Design the lower core sheet of a flying wing: 7 mm high, its top on the middle plane of a 38 mm glued stack. Positions are x/y in mm from the nose, mirrored.

- Leading edge: swept 32°, a half ellipse 32 deep over the stack.
- Rear edge: 358/0, 358/25, 388/165, 451/172, then swept 20° along the elevon's hinge.
- Fins stand flat on the tips at y 615.5. Each has a recess 3.2 deep, from x 449.8 to 540.2.
- A carbon tube, 10 mm by 1,000, crosses at x 338, reaching 3 mm below this sheet's top. It carries the wing's 10 N·m at 5 g.
- Equipment opening: 77/70, 98/85, 122/85, 131/76, 160/76, 204/32, 272/32, with balance weights 40 wide ahead of it, from x 34.
- Spacers, 6 mm: 288/17, 320/17. Dowels, 5 mm: 420/560.

Twenty a year.

The tube takes the bending, so this sheet only has to hold it in place and keep the wing's shape. Extruded polystyrene, 7 mm thick, does that at little mass.

The tube's groove is 3 mm deep and 10.2 mm wide. The tube's middle lies above this sheet, so at the top face there is 0.5 mm a side for glue, with about 5 mm spare at each end. It faces up, so it is routed first from above. The sheet is then turned over for the leading edge, the openings and the outline.

At each tip a tenon 90 mm long stands out 3 mm into the fin's recess and sets the fin's position before the glue grips. Its ends have 1 mm lead-ins. Beside it I cut reliefs 8 mm wide and 4 mm deep, so that the cutter's 3.5 mm corner radii lie below the tip face and the fin seats flat. The weights' room is 48 mm wide.

CAD program (FreeCAD, mm):

```python
"""Layer 3."""

import math

import FreeCAD as App
import Part
from FreeCAD import Vector

RIGHT, LEFT = 1, -1
SIDES = (RIGHT, LEFT)
SPAN = 1245
SHEET = {1: 6, 2: 6, 3: 7, 4: 7, 5: 6, 6: 6}  # the layers' thicknesses, from the belly up
NOSE_SWEEP, HINGE_SWEEP = 32, 20
ROOT_CHORD = 388  # nose to where the two hinge lines meet
NOSE_ROUND = 32  # depth of the leading edge's half ellipse
REAR, MOUNT_W = 358, 50  # the flat for the motor bracket
NOTCH_X, NOTCH_Y, ELEVON_Y = 388, 165, 172  # the propeller's notch: its front corner, and its side at the hinge
CORNER = 3.5  # inside corners of the routed outlines
DOWEL_HOLE = 5.1
DOWELS = [(420, side * 560) for side in SIDES]
SPAR_X, SPAR_D = 338, 10
SPAR_L = 1000
SPAR_GROOVE = 10.2
NOOK_X, NOOK_W = 34, 48  # the trim weights' room in the nose, through layers 2 to 5, is open to the bay and takes ten
FIN_T, FIN_H = 7, 120
TENON = (450, 540)
TENON_L = 3
TENON_LEAD = 1
RELIEF_W, RELIEF_DEPTH = 8, 4  # room for the cutter at the corners of tenon and mortise
BAY = ((77, 70), (98, 85), (122, 85), (131, 76), (160, 76), (204, 32), (272, 32))  # the right half, from the front; widest for fingers at the battery's ends
BAY_CORNER = 6
BOLTS = [(x, side * 17) for x in (288, 320) for side in SIDES]
SPACER_HOLE = 6.2
TIP = SPAN / 2 - FIN_T
STACK = sum(SHEET.values())
MID = FIN_H / 2
UNDER = MID - STACK / 2 + SHEET[1] + SHEET[2]  # height of the layer's underside
SPAR_SINK = SPAR_D - SHEET[4]  # depth of the groove in layer 3


def leading_x(y):
    return abs(y) * math.tan(math.radians(NOSE_SWEEP))


def hinge_x(y):
    return ROOT_CHORD + abs(y) * math.tan(math.radians(HINGE_SWEEP))


def both_halves(half):
    return [*half, *[(x, -y, *r) for x, y, *r in reversed(half) if y]]


def outline(points):
    """A polygon; a corner (x, y, r) is rounded."""
    corners = [Vector(p[0], p[1], 0) for p in points]
    count = len(corners)
    bends = []
    for i, (x, y, *radius) in enumerate(points):
        corner = corners[i]
        if not radius:
            bends.append([corner])
            continue
        r = radius[0]
        back = (corners[i - 1] - corner).normalize()
        onward = (corners[(i + 1) % count] - corner).normalize()
        half_angle = back.getAngle(onward) / 2
        setback = r / math.tan(half_angle)
        inward = (back + onward).normalize()
        bends.append([corner + back * setback,
                      corner + inward * (r / math.sin(half_angle) - r),
                      corner + onward * setback])
    edges = []
    for i, bend in enumerate(bends):
        if len(bend) == 3:
            edges.append(Part.Arc(*bend).toShape())
        edges.append(Part.LineSegment(bend[-1], bends[(i + 1) % count][0]).toShape())
    return Part.Face(Part.Wire(edges))


def tenon():
    """The core's tip, from the front: a tenon with a lead-in, between two reliefs."""
    (front, back), root, end = TENON, TIP - RELIEF_DEPTH, TIP + TENON_L
    return [(front - RELIEF_W, TIP), (front - RELIEF_W, root, CORNER), (front, root, CORNER), (front, end - TENON_LEAD), (front + TENON_LEAD, end),
            (back - TENON_LEAD, end), (back, end - TENON_LEAD), (back, root, CORNER), (back + RELIEF_W, root, CORNER), (back + RELIEF_W, TIP)]


def layer_plan(ahead=0):
    """The layer's outline, with its leading edge moved ahead by that much."""
    half = [(-ahead, 0), (leading_x(TIP) - ahead, TIP)]
    half += [*tenon(), (hinge_x(TIP), TIP), (hinge_x(ELEVON_Y), ELEVON_Y), (NOTCH_X, NOTCH_Y, CORNER)]
    half += [(REAR, MOUNT_W / 2, CORNER)]
    return outline(both_halves(half))


def bay_plan():
    """The bay, with the trim weights' room ahead of it."""
    half = [(NOOK_X, NOOK_W / 2, CORNER), (BAY[0][0], NOOK_W / 2, CORNER)]
    half += [(x, y, BAY_CORNER) for x, y in BAY]
    return outline(both_halves(half))


def shaped_sheet():
    """The layer's outline with its share of the rounded leading edge and the dowels' holes; z = 0 is its underside."""
    sheet = layer_plan(ahead=5).extrude(Vector(0, 0, SHEET[3]))
    z = MID - UNDER
    ellipse = Part.Ellipse(Vector(2 * NOSE_ROUND, -SPAN, z), Vector(NOSE_ROUND, -SPAN, z + STACK / 2), Vector(NOSE_ROUND, -SPAN, z))
    rounded = Part.Face(Part.Wire([ellipse.toShape()])).extrude(Vector(0, 2 * SPAN, 0))
    waste = Part.makeBox(2 * NOSE_ROUND, 2 * SPAN, 2 * STACK, Vector(-NOSE_ROUND, -SPAN, z - STACK)).cut(rounded)
    for side in SIDES:
        sheet = sheet.cut(waste.rotated(Vector(0, 0, 0), Vector(0, 0, 1), -side * NOSE_SWEEP))
    for x, y in DOWELS:
        sheet = sheet.cut(Part.makeCylinder(DOWEL_HOLE / 2, SHEET[3], Vector(x, y, 0)))
    return sheet


def spar_groove_plan(z):
    r, y = SPAR_GROOVE / 2, SPAR_L / 2
    left, right = SPAR_X - r, SPAR_X + r
    return Part.Face(Part.Wire([
        Part.LineSegment(Vector(right, -y, z), Vector(right, y, z)).toShape(),
        Part.Arc(Vector(right, y, z), Vector(SPAR_X, y + r, z), Vector(left, y, z)).toShape(),
        Part.LineSegment(Vector(left, y, z), Vector(left, -y, z)).toShape(),
        Part.Arc(Vector(left, -y, z), Vector(SPAR_X, -y - r, z), Vector(right, -y, z)).toShape(),
    ]))


layer = shaped_sheet()
layer = layer.cut(bay_plan().extrude(Vector(0, 0, SHEET[3])))
layer = layer.cut(spar_groove_plan(SHEET[3] - SPAR_SINK).extrude(Vector(0, 0, SPAR_SINK)))
for x, y in BOLTS:
    layer = layer.cut(Part.makeCylinder(SPACER_HOLE / 2, SHEET[3], Vector(x, y, 0)))

result = layer
Part.show(result)
```
